A tunnel robot's nose, printed in PA12, has a headlamp opening at its right corner, seen from ahead, and this is its clear front. The opening is cut square to a vertical plane at 45° to the direction of travel. In that plane, in mm from the inner lower corner, outward and up:

- Corners: (0, 0), (120, 0), (159, 56), (201, 95), (87, 93), (40, 84), with radii of 5, 4, 90, 2, 150 and 6.
- The outside must continue the nose's curved surface.
- A reflector lies 2.7 behind that surface. It has three locating pockets, 4.6 × 9.6 and upright, centred on (15, 19), (42, 75) and (125, 19), with floors 4.3 behind the surface.
- The lens goes in from outside and must keep splashes out.
- LED light, air up to 40 °C, no load but cleaning.
- 40 a year.

A clear moulding would need a polished tool for a curved shape, and 40 a year can't repay it. The lens is printed in clear resin and polished.

Its edges run square to the 45° plane, so it slides straight in from outside. It is 0.8 mm smaller than the opening all round, which leaves a joint for silicone. Over a length of 201 mm a resin print can be 0.4 mm out and the printed nose 0.6 mm, together 1 mm. With a gap of 0.15 mm a side there is only 0.3 mm of play, and a lens may not go in. With 0.8 mm there is 1.6 mm, which at worst still leaves a joint of 0.3 mm a side.

The front face is the nose's own surface. The back follows it 2.5 mm behind, 0.2 mm clear of the reflector.

Three lugs, 3.4 × 8.4 mm, stand 1.5 mm off the back and enter the reflector's pockets with 0.6 mm of play at each side. The outermost is 86 mm from the opening's middle, where the lens and the printed reflector can be 0.43 mm apart, so with 0.3 mm of play a lug could keep the lens from being centred. The lugs place the lens only roughly: they meet their pockets after 0.6 mm, and its edge would meet the opening after 0.8 mm. Its back meets the reflector after 0.2 mm, before a lug touches its pocket's floor. The lens is centred by eye, to an even joint, and tape across the front must hold it there and flush while the silicone sets. A groove 1.2 mm high and 0.6 mm deep crosses the front near its lower edge.

The part in CadQuery (millimetres):

```python
"""Headlamp lens right, seen from ahead of the robot.

Zero is the robot's own: on its middle plane, level with the underside of its rail, with the nose toward -y and z up.
The opening's inner lower corner is at (-277, -160) on LAMP_PLANE. NOSE_RINGS give the nose's surface.
"""

import math
import cadquery as cq

Z = cq.Vector(0, 0, 1)

NOSE_END = -150
SECTION = [(148, -41), (156, -45), (165, -122), (143, -208), (132, -220)]  # top, shoulder, belt, chine, keel
NOSE_RINGS = [[*ring, (x, NOSE_END, z)] for ring, (x, z) in zip([
    [(0, -292, -41), (34, -291, -41), (62, -287, -41), (86, -278, -41), (106, -263, -41), (123, -240, -41), (138, -203, -41)],
    [(0, -391, -61), (40, -387, -60), (72, -380, -58), (100, -365, -56), (122, -340, -54), (138, -300, -52), (150, -235, -48)],
    [(0, -437, -141), (42, -433, -141), (80, -426, -140), (112, -411, -138), (135, -385, -135), (151, -335, -131), (161, -250, -126)],
    [(0, -437, -174), (42, -433, -174), (77, -424, -175), (106, -407, -178), (126, -380, -183), (138, -332, -192), (143, -250, -204)],
    [(0, -409, -220), (36, -405, -220), (64, -396, -220), (88, -378, -220), (108, -350, -220), (122, -308, -220), (130, -240, -220)]], SECTION)]
LAMP_PLANE = cq.Plane(origin=(0, 0, 0), xDir=(1, 1, 0), normal=(1, -1, 0))  # the headlamp goes in square to this
LAMP_OUTLINE = [(-277, -160, 5), (-157, -160, 4), (-118, -104, 90), (-76, -65, 2), (-190, -67, 150), (-237, -76, 6)]
LENS_T, LENS_GAP = 2.5, 0.8  # the gap to the opening takes up the errors of both prints, and holds the silicone
REFLECTOR_DEEP = (2.7, 3.6, 5.6)
LENS_STEP_Z, LENS_LUGS, LENS_LUG = -151, [(-262, -141), (-235, -85), (-152, -141)], (3.4, 8.4)  # the line over the lens's lower band; lugs that enter the reflector's pockets, with 0.6 of play at each side


def outline(workplane, corners):
    """A closed wire from corners (x, y, radius)."""
    for k, (x, y, r) in enumerate(corners):
        before, at, after = (cq.Vector(*corners[n % len(corners)][:2]) for n in (k - 1, k, k + 1))
        u, v = (before - at).normalized(), (after - at).normalized()
        half = u.getAngle(v) / 2
        start, end = at + u * (r / math.tan(half)), at + v * (r / math.tan(half))
        middle = at + (u + v).normalized() * (r * (1 / math.sin(half) - 1))
        workplane = workplane.lineTo(start.x, start.y) if k else workplane.moveTo(start.x, start.y)
        workplane = workplane.threePointArc((middle.x, middle.y), (end.x, end.y))
    return workplane.close()


def inward(rings, wall):
    """Rings of a faceted skin, from the top down and anticlockwise, a wall further in."""
    moved = []
    for i, ring in enumerate(rings):
        moved.append([])
        for j, point in enumerate(ring):
            along = [cq.Vector(b) - cq.Vector(a) for a, b in zip(ring, ring[1:])][max(j - 1, 0):j + 1]
            down = [cq.Vector(b[j]) - cq.Vector(a[j]) for a, b in zip(rings, rings[1:])][max(i - 1, 0):i + 1]
            normals = [a.cross(b).normalized() for a in along for b in down]
            cap = {0: 1, len(rings) - 1: -1}.get(i)
            shift = Z * (-wall * (cap or 0))
            for n in normals * 40:
                free = n if cap is None else cq.Vector(n.x, n.y, 0)
                shift = shift + free * (max(wall - shift.dot(n), 0) / free.dot(n) / 4)
            moved[-1].append((cq.Vector(point) + shift).toTuple())
    return moved


def nose_skin(depth):
    """The nose as a solid, a depth under its surface; below the surface it runs on past the open end."""
    rings = [[(-x, y, z) for x, y, z in ring[:0:-1]] + ring for ring in NOSE_RINGS]
    rings = [ring[len(ring) // 2:] for ring in (inward(rings, depth) if depth else rings)]
    run, wires = [0.0], []
    for a, b in zip(NOSE_RINGS[2], NOSE_RINGS[2][1:]):
        run.append(run[-1] + math.dist(a, b))
    for ring in rings:
        right = [cq.Vector(0, *ring[0][1:]), *map(cq.Vector, ring[1:-1]), cq.Vector(ring[-1][0], NOSE_END + depth, ring[-1][2])]
        left = [cq.Vector(-p.x, p.y, p.z) for p in right[::-1]]
        wires.append(cq.Wire.assembleEdges([
            cq.Edge.makeSpline(right, parameters=run),
            cq.Edge.makeLine(right[-1], left[0]),
            cq.Edge.makeSpline(left, parameters=[run[-1] - t for t in run[::-1]]),
        ]))
    return cq.Workplane(obj=cq.Solid.makeLoft(wires, True))


step = (
    cq.Workplane("XY")
    .box(200, 200, 2 * 0.6)
    .translate((100, -350, LENS_STEP_Z))
    .cut(nose_skin(0.6))
)

lugs = (
    cq.Workplane(LAMP_PLANE)
    .workplane(offset=230)
    .pushPoints(LENS_LUGS)
    .rect(*LENS_LUG)
    .extrude(420 - 230)
    .cut(nose_skin(REFLECTOR_DEEP[1] + 0.4))
)

result = (
    outline(cq.Workplane(LAMP_PLANE).workplane(offset=230), LAMP_OUTLINE)
    .offset2D(-LENS_GAP)
    .extrude(420 - 230)
    .cut(nose_skin(LENS_T))
    .union(lugs)
    .intersect(nose_skin(0))
    .cut(step)
)
```
